A robot arm's link is a carbon tube, 104 mm outside and 100 mm inside, and this piece joins its end to a socket on the neighbouring joint. Taking the socket's rim as zero, the socket is 124 mm H7 and 9.5 mm deep, with six countersunk M4 screws pointing inward 5 mm below the rim and a 3 mm dowel standing 4 mm out of its floor, 58.7 mm from the axis and midway between two screws. The tube begins 3 mm above the rim; a clamp grips its slit end from 14 to 26 mm, and the clamp's 4 mm dowel crosses the tube's wall at 20 mm, on the 3 mm dowel's side or opposite it, depending on the link. A cover of 131 mm inside diameter surrounds everything above the rim, and a cable with its plug passes through the middle. The worst bending moment is 277 N m, indoors and dry. The yearly need is 300.

Everything here is concentric, so one turned piece of 6061 does it, drilled afterwards and black anodised. The spigot is 123.98 mm and 9 mm long, which leaves 0.5 mm at the socket's floor. Its 6.5 mm wall takes the M4 threads right through. A 130 mm collar, 3 mm thick, butts on the rim and stops the tube.

The plug is 99.8 mm across, leaving a 0.1 mm film of epoxy over 33 mm of length. At 277 N m the film sees 277,000 / (π × 49.9² × 33) = 1.1 MPa. The plug's wall is 1.9 mm, stressed to about 20 MPa, and a 5 mm root ties it to the wider spigot.

Two dowel holes face each other in the plug, so the same fitting can be bonded in either way round.

The model, in CadQuery:

```python
"""Tube fitting."""

import math
import cadquery as cq


def ring(r, count, start=0):
    """A bolt circle: its radius, and the angle of each hole."""
    return r, [start + k * 360 / count for k in range(count)]


GAP = 0.5  # between the collar and the cover round it
RIM_PLAY = 0.01  # off the radius of an h6 spigot in the H7 socket: the rim screws, tightened to 3.4 N m, clamp the two, and friction carries the link
SLIP = 0.1
LEAD, EDGE = 0.5, 0.3  # a lead-in chamfer, a broken edge
SHORT_DOWEL_OUT = 4
SOCKET_R = 62
RIM_DOWEL = (58.7, [180])  # each spigot has one hole for it, and so goes in one way only
RIM_IN = 5
SPIGOT_R, SPIGOT_BORE_R, SPIGOT_L = SOCKET_R - RIM_PLAY, 55.5, 9
RIM_SCREWS = ring(SPIGOT_R, 6, 30)
COVER_R = 65.5
COLLAR_R, COLLAR_T = COVER_R - GAP, 3  # the collar that butts on the socket's rim and backs the cover's end
CARBON_ID = 100
PLUG_R, PLUG_BORE_R, PLUG_END, PLUG_ROOT = CARBON_ID / 2 - 0.1, 48, 36, 5  # bonded with a 0.1 film of epoxy, which 280 N m load with 1.1 MPa; its root is this thick
CLAMP_Z = 14
CLAMP_W = 12
LINK_DOWEL_Z = CLAMP_Z + CLAMP_W / 2
PLUG_HOLES = ring(PLUG_R, 2)  # a tube fitting is bonded in either way round, as its link needs


def polar(r, angle):
    return r * math.cos(math.radians(angle)), r * math.sin(math.radians(angle))


def spots(circle):
    r, angles = circle
    return [polar(r, a) for a in angles]


def around(circle, z):
    """Workplanes on a round face, looking outward."""
    return [cq.Workplane(cq.Plane((x, y, z), (0, 0, 1), (x, y, 0))) for x, y in spots(circle)]


def chamfered(corners):
    """Corners (r, z) or (r, z, chamfer) of a half section, as plain points."""
    points = []
    for k, (r, z, *size) in enumerate(corners):
        if not size:
            points.append((r, z))
            continue
        for r1, z1, *_ in (corners[k - 1], corners[(k + 1) % len(corners)]):
            share = size[0] / math.hypot(r1 - r, z1 - z)
            points.append((r + (r1 - r) * share, z + (z1 - z) * share))
    return points


FITTING_SECTION = [(SPIGOT_BORE_R, -SPIGOT_L, EDGE), (SPIGOT_R, -SPIGOT_L, LEAD), (SPIGOT_R, 0), (COLLAR_R, 0), (COLLAR_R, COLLAR_T, LEAD), (PLUG_R, COLLAR_T), (PLUG_R, PLUG_END, 1),
                   (PLUG_BORE_R, PLUG_END, EDGE), (PLUG_BORE_R, COLLAR_T - PLUG_ROOT), (SPIGOT_BORE_R, COLLAR_T - PLUG_ROOT)]

fitting = cq.Workplane("XZ").polyline(chamfered(FITTING_SECTION)).close().revolve(360, (0, 0, 0), (0, 1, 0))
for place in around(RIM_SCREWS, -RIM_IN):
    fitting = fitting.cut(place.circle(2).extrude(-8))
for place in around(PLUG_HOLES, LINK_DOWEL_Z):
    fitting = fitting.cut(place.circle((4 + SLIP) / 2).extrude(-4))
fitting = fitting.cut(
    cq.Workplane("XY", origin=(0, 0, -SPIGOT_L))
    .pushPoints(spots(RIM_DOWEL))
    .circle((3 + SLIP) / 2)
    .extrude(SHORT_DOWEL_OUT)
)

result = fitting
```
